A gear motor that opens and closes a 10 kV switch by remote control delivers 20 N·m at 10 rpm in both directions, and this pinion passes it to the first gear of the drive. The motor's shaft is 14 mm thick, and over its last 20 mm it has a flat 5.5 mm from the axis, which ends in a step. The gear to be driven has 36 teeth of module 2 and a pressure angle of 20°, is 20 mm wide, lies level with that flat, and has its axis 54 mm from the motor's; the drive stands unattended for years in an outdoor kiosk, and 400 pinions are needed a year.

The centre distance settles the teeth: 2 x 54/2 - 36 = 18 of module 2. At a pressure angle of 20° that is just enough to hob them without undercutting their roots.

The pitch radius is 18 mm, so the teeth carry 20/0.018 = 1,110 N. Over the full 20 mm width this bends them with about 1,110/(20 x 2 x 0.31) = 90 MPa. Strength is therefore easy, and wear matters more, since nobody is there to grease them. The pinion is 42CrMo4, turned, broached, hobbed and then nitrided for a hard surface.

The bore is 14.04 mm with a flat at 5.52 mm, a close fit on the shaft. The flat takes all the torque, at a peak pressure of 20,000/(20 x 4.33²/3) = 160 MPa. A key would need a slot in the shaft as well. The step on the shaft stops the pinion at one end, and retaining compound keeps it from creeping off the other.

The model, in CadQuery:

```python
"""Motor pinion. The shaft's axis is y; its tip lies at y = -40 and the step of its flat at y = -60."""

import math
import cadquery as cq


def polar(radius, degrees):
    return radius * math.cos(math.radians(degrees)), radius * math.sin(math.radians(degrees))


SIDES = (-1, 1)
GEAR_Y = -40
GEAR_W = 20
MODULE_M = 2
PINION_TEETH = 18
PINION_BORE = (14.04, 5.52)


def flatted_bore(d, flat):
    half = math.sqrt((d / 2) ** 2 - flat**2)
    return (
        cq.Workplane("XZ", origin=(0, GEAR_Y, 0))
        .moveTo(flat, -half)
        .lineTo(flat, half)
        .threePointArc((-d / 2, 0), (flat, -half))
        .close()
        .extrude(GEAR_W)
    )


def spur_gear(teeth, first):
    """Involute teeth of 20 degrees with 0.1 of backlash each; one points along the angle first."""
    pitch = MODULE_M * teeth / 2
    base, root, tip = pitch * math.cos(math.radians(20)), pitch - 1.25 * MODULE_M, pitch + MODULE_M

    def involute(r):
        return math.tan(math.acos(base / r)) - math.acos(base / r)

    def spot(k, s, r):
        half = (math.pi * MODULE_M / 4 - 0.05) / pitch + involute(pitch) - involute(max(r, base))
        return polar(r, first + 360 * k / teeth + s * math.degrees(half))

    right, left = SIDES
    profile = cq.Workplane("XZ", origin=(0, GEAR_Y, 0)).moveTo(*spot(0, right, root))
    for k in range(teeth):
        if k:
            profile = profile.lineTo(*spot(k, right, root))
        profile = (
            profile.lineTo(*spot(k, right, base))
            .threePointArc(spot(k, right, pitch), spot(k, right, tip))
            .lineTo(*spot(k, left, tip))
            .threePointArc(spot(k, left, pitch), spot(k, left, base))
            .lineTo(*spot(k, left, root))
        )
    return profile.close().extrude(GEAR_W)


result = spur_gear(PINION_TEETH, 90).cut(flatted_bore(*PINION_BORE))
```
